A round leg of a winch hoop has to stand firmly against the flat side of a drone's frame beam. Design the piece between them.
- Leg: upright tube, 28 mm outside, its axis 26 mm from the beam's wall.
- Beam: thin wall with two M6 threaded inserts, 72 mm apart in height, in line with the leg. Their heads are 13 mm wide and stand 1 mm proud.
- Two M6 bolts pass through the leg into the inserts.
- Load: 120 N down each leg, and rocking when the slung load swings.
- Along the beam there is room for 24 mm on either side of the leg's axis.
- Outdoors; 480 a year.

A round tube pulled against a flat wall touches it along a line and can rock. This piece gives it a groove instead. The section is the same over the whole height, so it is sawn from an extruded 6063 profile, and only two 6.6 mm holes are drilled.

The groove has the tube's own 14 mm radius and reaches 7 mm round it. At 30 mm, the section is a little wider than the tube and stays within the room. Behind the tube are 11 mm of solid metal, which brings the flat back 25 mm from the axis. There it bears on the insert heads, 1 mm off the wall, so the bolts clamp leg, saddle and insert in one line and don't dent the thin beam. A length of 96 mm leaves 12 mm beyond each bolt.

The model, in build123d:

```python
"""Hoop saddle."""

from build123d import *

BEAM_X = 301
BEAM_W = 140
BEAM_IN = BEAM_X - BEAM_W / 2
HOOP_X = 205
HOOP_D = 28
SADDLE_L = 96
SADDLE_W = 22
LEG_BOLTS = (-36, 36)
NUT_HEAD = 1
MOUNT_X = BEAM_IN - NUT_HEAD
CLEAR = {3: 3.4, 4: 4.5, 5: 5.5, 6: 6.6, 8: 8.5}
UP = (Align.CENTER, Align.CENTER, Align.MIN)
CUT = Mode.SUBTRACT
X = Vector(1, 0, 0)


def facing(point, out):
    """A place whose z points out of the work."""
    return Plane(point, z_dir=out).location


def rod(point, along, d, length, mode=Mode.ADD):
    with Locations(facing(point, along)):
        Cylinder(d / 2, length, align=UP, mode=mode)


def bore(point, along, d, length):
    rod(point, along, d, length, CUT)


def oblong(xs, ys, r):
    with BuildSketch() as s:
        with Locations((sum(xs) / 2, sum(ys) / 2)):
            RectangleRounded(abs(xs[1] - xs[0]), abs(ys[1] - ys[0]), r)
    return s.sketch


def saddle_section():
    with BuildSketch() as s:
        add(oblong((7, MOUNT_X - HOOP_X), (-SADDLE_W / 2 - 4, SADDLE_W / 2 + 4), 1))
        Circle(HOOP_D / 2, mode=CUT)
    return s.sketch


with BuildPart() as p:
    extrude(saddle_section(), SADDLE_L / 2, both=True)
    for z in LEG_BOLTS:
        bore((0, 0, z), X, CLEAR[6], HOOP_D)

result = p.part
```
